The front of a laser cutter has a white panel whose upper edge steps up from left to right. A coloured band follows that edge and gives the machine its face. Sizes count from the middle of the front cover's lower edge.

- Panel edge: level at 240 high from -1010 to -81, then in a straight slope up to 400 high at +159, then level to +1010.
- The cover behind it is flat, 575 high and wider than the panel. The band lies on the cover.
- The panel's face is 15 in front of the cover. The band must stand out from the cover but stay behind the panel's face.
- No fixings may show from the front. The cover has six 6.6 mm holes for M4 x 10 weld studs on the band's back, with nuts behind the cover: at -975, -585 and -195, 267.5 high, and at +195, +585 and +975, 427.5 high.
- Operators lean and brush against it; it carries no load.
- 200 a year.

The band is cut in one piece from 3 mm DC01. One blank of 2020 mm has no joints to line up at the two bends in its path, and a laser follows the stepped line as easily as a straight one.

It is 54.5 mm wide and starts 0.5 mm above the panel's edge, so the two coated edges don't rub. At both corners the lower and upper outlines meet on the same mitre. The band therefore keeps its width on the slope.

At 3 mm it throws a visible edge on the cover and stays 12 mm behind the panel's face. It has no holes, since it is held from behind by the six studs, which are welded on after cutting and aren't in the program. The edges round both faces are broken by 0.3 mm, which spares hands and helps the coating to hold. The four corners at the band's ends are still drawn square, and leave a sharp edge through the thickness where an arm can brush it. They must be rounded by 1 mm in the outline before it is cut.

CAD program (build123d, mm):

```python
"""Front trim. The raised strip along the panel's upper edge."""

import math
from build123d import *

SHEET = 2
PLATE = 3
EDGE_BREAK = 0.3
PANEL_W = 2020
PANEL_LOW = 240
PANEL_HIGH = 400
PANEL_STEP = (-80, 160)
TRIM_H = 55


def prism(points, z0, z1, plane=Plane.XY, mode=Mode.ADD):
    """A polygon, extruded from z0 to z1; a third number rounds that corner."""
    with BuildSketch(plane.offset(z0)) as outline:
        Polygon(*[p[:2] for p in points], align=None)
        for x, y, r in (p for p in points if len(p) == 3):
            fillet(outline.vertices().sort_by_distance((x, y, 0))[0], r)
    extrude(outline.sketch, z1 - z0, dir=plane.z_dir, mode=mode)


def break_edges(sheet, t, size, among=None):
    """Chamfers the cut edges of a sheet, t thick, on both sides: all, or those among the given faces. Size 0 leaves them as the laser does."""
    if size:
        narrow = (among or sheet.faces()).filter_by(lambda face: face.area < t * face.outer_wire().length / 2)
        cuts = narrow.filter_by(lambda face: any(math.isclose(edge.length, t, abs_tol=1e-6) for edge in face.edges()))
        skin = set((sheet.faces() - cuts).edges())
        chamfer([edge for edge in cuts.edges() if edge in skin], size)


edge = EDGE_BREAK

mitre = math.tan(math.atan2(PANEL_HIGH - PANEL_LOW, PANEL_STEP[1] - PANEL_STEP[0]) / 2)

def line(above):
    left, right = (x - (above + 2 * SHEET) * mitre for x in PANEL_STEP)
    return [(-PANEL_W / 2, PANEL_LOW + above), (left, PANEL_LOW + above), (right, PANEL_HIGH + above), (PANEL_W / 2, PANEL_HIGH + above)]
with BuildPart() as trim:
    prism(line(0.5) + line(TRIM_H)[::-1], 0, PLATE)
    break_edges(trim, PLATE, edge)

result = trim.part
```
